On each side of a small robot, one piece holds the wheel's axle down in its arm, and is also the lower seat of the suspension spring. Heights count from the axle's upper flat.

- The arm is 30 mm wide; its top lies 0.5 below the flat. It has two M6 threads, 44 apart along the arm, one on each side of the axle.
- Spring: 28 mm outside, 23.6 inside. Its upper end is fixed at 72, and it must stand 60 long.
- A rubber buffer of 15 mm hangs inside the spring with its face at 28. It must be met after 10 mm of upward travel.
- Load: 600 N upward on the tyre, 75 mm outboard of this piece's middle, levers the axle against it.
- Needed: 40 a year. The spring must not wander off its seat.

The heights follow from the spring and the buffer. The spring's seat must lie at 72 - 60 = 12 mm, and whatever meets the buffer at 28 - 10 = 18 mm. So it is a plate 12 mm thick with a 6 mm spigot.

The spigot is 22 mm across, inside a 23.6 mm coil: it centres the spring without rubbing, and its chamfered edge guides the spring on.

The overhung wheel levers with 600 N × 75 mm = 45 Nm. Taken over two thirds of the 30 mm width, that is 2.25 kN, and half of the 600 N comes on top. So the plate is pressed up with 2.55 kN between screws 44 mm apart: 28 Nm on 30 × 12² / 6 = 720 mm³, or 39 MPa.

The screws bend it more, since the plate bears on the axle alone, 0.5 mm clear of the arm. At the 10 Nm usual for M6 each pulls with some 8.3 kN: times 22 mm that is 183 Nm over the middle of the axle. There the spigot thickens the plate, and the section has some 1300 mm³: 140 MPa. At the spigot's edge, 11 mm from the screws, the bare plate takes 92 Nm on 720 mm³, or 128 MPa. With the wheel's load that makes 179 MPa at most, and 6061-T6 yields at about 240. So the screws get their usual 10 Nm, with thread locker, and together hold the axle down with over 16 kN against 2.55. Aluminium 6061-T6 is enough.

The plate is 30 x 60 mm, which leaves 4.7 mm of metal beyond each 6.6 mm screw hole. Spigot, outline and holes are milled from above in one setting, then the underside is faced.

The part in CadQuery (millimetres):

```python
"""Axle clamp."""

import cadquery as cq

ARM_END = (110, 140)
CLAMP_LONG, CLAMP_T, CLAMP_SCREWS, SPIGOT_D, SPIGOT_H = 60, 12, 44, 22, 6
CLEAR = {2: 2.4, 3: 3.4, 4: 4.5, 5: 5.5, 6: 6.6}
SIDES = (1, -1)


clamp = (
    cq.Workplane("XY")
    .box(ARM_END[1] - ARM_END[0], CLAMP_LONG, CLAMP_T, centered=(True, True, False))
    .edges("|Z")
    .fillet(3)
    .faces(">Z")
    .workplane(origin=(0, 0, CLAMP_T))
    .pushPoints([(0, sy * CLAMP_SCREWS / 2) for sy in SIDES])
    .hole(CLEAR[6])
    .faces(">Z")
    .workplane(origin=(0, 0, CLAMP_T))
    .circle(SPIGOT_D / 2)
    .extrude(SPIGOT_H)
    .faces(">Z")
    .edges()
    .chamfer(1)
)

result = clamp
```
